Design a short, fixed axle that hangs from a plate and steadies the top of a wire saw's driving wheel under water. Heights are measured up from the wire's plane. The 12 mm aluminium plate has its underside at 32 mm, with a recess 25.1 mm across and 4 mm deep and a 13.5 mm hole on the axis. Two 5 mm rinsing holes through the plate, 20 mm from the axis, must stay open. A 6204 bearing, 20 mm bore, sits between 3 and 17 mm and turns with the wheel's hub, which reaches 22 mm. The driving spindle ends at -3 mm. When the wire jams, the bearing pulls sideways with 5.5 kN, always the same way. Needed: 20 a year.

The load hangs from one end, so the joint to the plate decides the shape. At the plate's face the moment is 5.5 kN x 22 mm = 121 N m. A 34 mm shoulder takes it, which is about as large as the rinsing holes allow. With about 25 kN in the M12 screw it starts to lift at 25 kN x 6.6 mm = 165 N m.

A 25.05 mm spigot, 3.8 mm long, fills the recess and takes the side load at 5,500 / (25 x 3.3) = 67 MPa on the aluminium, so the screw sees no shear.

The bearing seats on 20 mm against a 28 mm collar, and a retaining ring below keeps it on. The weakest section is where seat meets collar, with the M12 thread inside it: 38.5 N m / 684 mm³ = 56 MPa. Stainless 316 bears that and needs no coating. The piece is turned from bar, 36.3 mm long.

The part in CadQuery (millimetres):

```python
"""Stub axle."""

import cadquery as cq

CARRIER_GAP = 64
PITCH = {5: 0.8, 6: 1, 8: 1.25, 10: 1.5, 12: 1.75, 16: 2, 20: 2.5, 25: 1.5}
PLAY = 0.05  # the fixed spigot is this much smaller across than its recess
RECESS, RECESS_PLAY, POST_THREAD = 4, 0.1, {10: 25, 12: 26, 16: 35}  # posts, pins and axles stand in recesses that place them and take their shear
STUB_SPIGOT, STUB_SHOULDER = 25, 34  # the stub axle's spigot takes the drive wheel's pull, and its shoulder the moment


def tap_drill(size):
    return round(size - PITCH[size] - 0.01, 1)


def tapped(body, size, depth):
    """Blind thread in the top face; the drill goes three pitches deeper."""
    return (
        body.faces(">Z")
        .workplane(origin=(0, 0, 0))
        .cboreHole(tap_drill(size), size, depth, depth + 3 * PITCH[size])
    )


top, shoulder, spigot = CARRIER_GAP / 2, STUB_SHOULDER / 2, (STUB_SPIGOT + RECESS_PLAY - PLAY) / 2
end = top + RECESS - 0.2
chamfer = 0.5

axle = (
    cq.Workplane("XZ")
    .polyline([(0, -0.5), (10 - chamfer, -0.5), (10, -0.5 + chamfer), (10, 1.7), (9.5, 1.7), (9.5, 3), (10, 3), (10, 17),
               (14, 17), (14, 23), (shoulder, 26), (shoulder, top),
               (spigot, top), (spigot, end - chamfer), (spigot - chamfer, end), (0, end)])
    .close()
    .revolve(360, (0, 0, 0), (0, 1, 0))
)
axle = tapped(axle, 12, POST_THREAD[12])

result = axle
```
